A moulded switch rotor, 210 mm long, is driven at one end and needs a pivot at the other, in the top wall of a steel box. The wall is 1.5 mm thick with a 6.2 mm hole. Measured inward from its outer face, the rotor's end lies at 12 mm and has a 6 mm bore, 14 mm deep. The rotor enters through the box's open front, so the pivot can only be completed once it is in place, and it must not work its way out afterwards. The rotor swings 50° for 8,000 operations in a dry indoor hall. Its drive is a pure couple; even if all the contacts' drag, an estimated 1.3 Nm at 38 mm, came from one side, the pivot would see 34 N. The yearly need is 1,500.

A pivot fixed to the rotor could not pass the wall as the rotor comes in from the front. This one is therefore a loose pin, pushed through the wall from outside into the waiting bore.

It is 5.9 mm in diameter, which runs with 0.1 mm of play in the rotor, and 26.5 mm long: it fills the 14 mm bore, crosses the 10.5 mm gap and the wall, and stands 0.5 mm proud. The bottom of the bore stops it inward. Outward, a clip does so, in a groove 4 mm in diameter and 0.8 mm wide that lies 0.5 mm inside the wall. The clip can be reached through the open front.

Strength doesn't decide the diameter. At the rotor's mouth, 34 N x 11.3 mm on a 5.9 mm section gives 19 MPa. A plain pin with one groove and a chamfer is quick to turn from free-cutting bar; it is then blackened.

The model, in FreeCAD:

```python
"""Rotor pin, drawn in its place: z runs up from the outer face of the box's bottom wall, and the top wall's outer face is at WIDTH."""

import FreeCAD as App
import Part
from FreeCAD import Vector

WIDTH = 245
SHEET = 1.5
ROTOR_END = 233
ROTOR_BORE = 14
PIN_D = 6
RUN = 0.1
GROOVE_D = 4
GROOVE_W = 0.8
ROTOR_PIN = [ROTOR_END - ROTOR_BORE, (PIN_D - RUN, WIDTH + 0.5)]  # kept in the rotor's bore by its clip under the wall
ROTOR_CLIP_Z = WIDTH - SHEET - GROOVE_W - 0.5


def make_ring(bore, d, height, z):
    ring = Part.makeCylinder(d / 2, height, Vector(0, 0, z))
    return ring.cut(Part.makeCylinder(bore / 2, height + 2, Vector(0, 0, z - 1)))


edge = 0.3

z, (d, top) = ROTOR_PIN
piece = Part.makeCylinder(d / 2, top - z, Vector(0, 0, z))
top_edges = [e for e in piece.Edges if abs(e.CenterOfMass.z - top) < 1e-6]
piece = piece.makeChamfer(edge, top_edges)
piece = piece.cut(make_ring(GROOVE_D, PIN_D + 1, GROOVE_W, ROTOR_CLIP_Z))

result = piece
Part.show(result)
```
